We need the right-hand side wall of a drone's chassis. It closes the gap between two 1.2 mm plates and carries shear between them: 39 N, half the rear leg's load in a hard landing.

Datum: top of the lower plate, x toward the tail, y outward.
- The upper plate's underside is at z = 20.
- The outline runs at y = 64 from x = -73 to 86, then in to (159, 20); the tail ends at x = 161. Its corners at (86, 64) and (159, 20) are rounded by 12. Both plates stop 1.8 inside it.
- The nose's wall ends at x = -73. Leave 0.3 mm there for glue.
- The canopy's foam seal lies across the seam of upper plate and wall, whose tops are both at z = 21.2.
- Posts of 6 mm stand at (-68, 55), (-40, 55), (52, 55), (78, 55) and (111, 37).
- Bosses of 7 mm stand at (-22, 55) and (10, 55).
- The tail boom's root has a flat flank at y = 13.5, up to x = 156.5. Leave 1 mm there for a foam seal.
- A 3 mm drain at (30, 56) must not admit a 1 mm wire.

It lives outdoors in rain. 200 a year.

The wall has to be skin, shear web and rain seal at once, with sleeves and a hood inside. Nylon powder printing makes that in one piece without tooling, which suits 200 a year.

- The wall is 1.5 mm thick. With 39 N over about 20 mm of height it sees 39/(20 x 1.5) = 1.3 MPa.
- Sleeves bored 6.4 go round the five posts and leave 0.2 mm all round for glue. Ribs 2 mm thick tie them to the wall. Two more ribs end in hollows that cradle the 7 mm bosses.
- A ledge reaches 5 mm in from the outline and is bonded on the lower plate, which seals the belly.
- The drain's hood is 9 mm across and stands 0.8 mm above the plate, so water leaves and a 1 mm wire doesn't enter. Printed 0.3 mm too high, the gap is 1.1 mm, and a straight wire still fails: the 3 mm hole in the 1.2 mm plate lets it lean no flatter than 40 degrees, so over the 3 mm that the hood reaches past the hole it would rise 3 x tan 40 = 2.5 mm, and it strikes the hood.
- At the rear a 1.5 mm strip turns in along the boom's root at y = 14.5, which leaves the foam its 1 mm.
- The skin runs down past the lower plate's edge and tucks in by 0.6 mm.
- The sleeves, ribs and rear strip end at z = 19.7. Powder printing holds about 0.3 mm, so if they filled all 20 mm between the plates, a tall one would keep the upper plate off its posts. Sealant fills the gap over the strip.

The part in CadQuery (millimetres):

```python
"""Side band right. Bonded to the lower plate and round its posts, it is the chassis' shear web. Its rear end turns in along the boom's root and shuts the room between the plates. Here z counts from the ground: the lower plate's top, the brief's z = 0, lies at z = 261."""

import math
import cadquery as cq

TUBE = 20
TUBE_Z = 271  # axis of the arms and the boom
PLATE_T = 1.2
FLOOR, ROOF = TUBE_Z - TUBE / 2, TUBE_Z + TUBE / 2  # the room between the plates
BELLY, DECK = FLOOR - PLATE_T, ROOF + PLATE_T
BAND_LOW, BAND_WALL, BAND_EDGE, BAND_GAP = 255, 1.5, 0.6, 0.3
BAND_SEAM, BAND_CORNER = (0.8, 0.5), (10, 6)  # the groove above its tucked-in edge: high, deep; its rear lower corner is cut off: long, high
BAND_RETURN, ROOT_SEAL = 145, (9, 1.5, 1)  # from here each side band lies along the boom's root; the foam between them: long, thick, and as it is squeezed
BAY_DRAIN, DRAIN_HOOD = (30, 56, 3), (9, 0.8)  # x, y, across; its hood on the band: across, and the gap under it, which stops a 1 mm wire
BAND_LEDGE = (5, 1.1)  # bonded on the lower plate, it seals the belly: how far in, thick
WAIST_FROM, WAIST_TO = -75, 86
POST_D = 6
TRAY_POSTS = [(-68, 55), (78, 55)]
PAYLOAD_BEAMS = (-22, 10)  # x of the two bosses
WAIST_POSTS, WAIST_BLOCK = [(x, 55) for x in PAYLOAD_BEAMS], (7, 2)  # the block with the two bosses ties the plates against shear: its bosses, its web
TAIL_POSTS = [(111, 37)]  # they take the boom's shear into the side bands
LUG_POSTS = [(-40, 55), (52, 55)]  # the canopy's screws run through these
BOOM_ROOT_W = 27
CANOPY = [
    (DECK, -250, 24, -200, 60, -112, 117, 64, 20, 161),
]
CANOPY_CORNERS = (16, 70, 16, 9, 12, 12)
BOND = 0.1


def outline(corners, z):
    """A closed wire at this level through corners (x, y), or (x, y, radius) where they are rounded. The first one is sharp."""
    points = [cq.Vector(*c[:2]) for c in corners]
    wire = cq.Workplane("XY", origin=(0, 0, z)).moveTo(*corners[0][:2])
    for k in range(1, len(corners)):
        at = points[k]
        if len(corners[k]) == 2:
            wire = wire.lineTo(at.x, at.y)
            continue
        radius = corners[k][2]
        back, on = (points[k - 1] - at).normalized(), (points[(k + 1) % len(points)] - at).normalized()
        half = back.getAngle(on) / 2
        start, end = at + back * (radius / math.tan(half)), at + on * (radius / math.tan(half))
        middle = at + (back + on).normalized() * (radius * (1 / math.sin(half) - 1))
        wire = wire.lineTo(start.x, start.y).threePointArc((middle.x, middle.y), (end.x, end.y))
    return wire.close()


def rods(d, points, low, high):
    """Rods at these points, between two levels."""
    return cq.Workplane("XY", origin=(0, 0, low)).pushPoints(points).circle(d / 2).extrude(high - low)


def block(x, y, z):
    """A box between two values on each axis."""
    return cq.Workplane("XY").box(x[1] - x[0], y[1] - y[0], z[1] - z[0], centered=False).translate((x[0], y[0], z[0]))


def inset(corners, by):
    """The corners of a clockwise outline whose sides are moved in."""
    points, moved = [cq.Vector(*c[:2]) for c in corners], []
    along = [(b - a).normalized() for a, b in zip(points, points[1:] + points[:1])]
    inward = [cq.Vector(d.y, -d.x) for d in along]
    for k, corner in enumerate(corners):
        p, q = inward[k - 1], inward[k]
        mean = (p + q) * 0.5
        at = points[k] + mean * (by / mean.Length**2)
        moved.append((at.x, at.y, *[max(r + math.copysign(by, p.cross(q).z), 0.5) for r in corner[2:]]))
    return moved


def plan(row):
    """One level of the canopy, clockwise from the nose. Nose and tail come to a slight ridge, the draft of the halves."""
    _, nose, nose_y, cheek_x, cheek_y, shoulder_x, shoulder_y, waist, tail_y, tail = row
    half = [(nose + 3, nose_y), (cheek_x, cheek_y), (shoulder_x, shoulder_y), (WAIST_FROM, waist), (WAIST_TO, waist), (tail - 2, tail_y)]
    half = [(x, y, min(r, nose_y * r / 22)) for (x, y), r in zip(half, CANOPY_CORNERS)]
    return [(nose, 0), *half, (tail, 0), *[(x, -y, r) for x, y, r in half[::-1]]]


BAND_POSTS = LUG_POSTS + TRAY_POSTS + TAIL_POSTS
FOOTPRINT = plan(CANOPY[0])


def rim_strip(outer, inner, z, height):
    """A strip round the chassis, between two distances from its outline."""
    strip = outline(inset(FOOTPRINT, outer), z).extrude(height)
    return strip.cut(outline(inset(FOOTPRINT, inner), z).extrude(height))


def band_ring():
    """The black band round the plates, with its lower edge tucked in."""
    levels = ((BAND_LOW, BAND_EDGE), (BELLY, 0), (DECK, 0))
    ring = cq.Workplane(obj=cq.Solid.makeLoft([outline(inset(FOOTPRINT, edge), z).val() for z, edge in levels], True))
    return (
        ring.cut(outline(inset(FOOTPRINT, BAND_WALL), BAND_LOW).extrude(30))
        .union(rim_strip(1, BAND_LEDGE[0], FLOOR + BOND, BAND_LEDGE[1]))
        .cut(rim_strip(-1, BAND_SEAM[1], BELLY - BAND_SEAM[0], BAND_SEAM[0]))
    )


root, end, (long, high), (hood, gap) = BOOM_ROOT_W / 2 + ROOT_SEAL[2], CANOPY[0][-1], BAND_CORNER, DRAIN_HOOD

inside = rods(POST_D + 3, BAND_POSTS, FLOOR, ROOF)
for x, y in BAND_POSTS + WAIST_POSTS:
    inside = inside.union(block((x - 1, x + 1), (y, CANOPY[0][7]), (FLOOR, ROOF)))
inside = (
    inside.union(block((BAND_RETURN, end), (root, root + BAND_WALL), (FLOOR + BOND, ROOF)))
    .union(rods(hood, [BAY_DRAIN[:2]], FLOOR + gap, FLOOR + gap + BAND_WALL))
    .intersect(outline(inset(FOOTPRINT, 1), FLOOR).extrude(TUBE - BAND_GAP))  # a tall print still lets the upper plate down on its posts
)

corner = cq.Workplane("XZ").polyline([(end - long, BAND_LOW), (end, BAND_LOW), (end, BAND_LOW + high)]).close().extrude(60, both=True)
band = (
    band_ring()
    .intersect(block((WAIST_FROM + 2 + BAND_GAP, 200), (root, 100), (250, 290)))
    .union(inside)
    .cut(rods(POST_D + 0.4, BAND_POSTS, FLOOR, ROOF))
    .cut(rods(WAIST_BLOCK[0] + 2 * BOND, WAIST_POSTS, FLOOR, ROOF))
    .cut(corner)
)

result = band
```
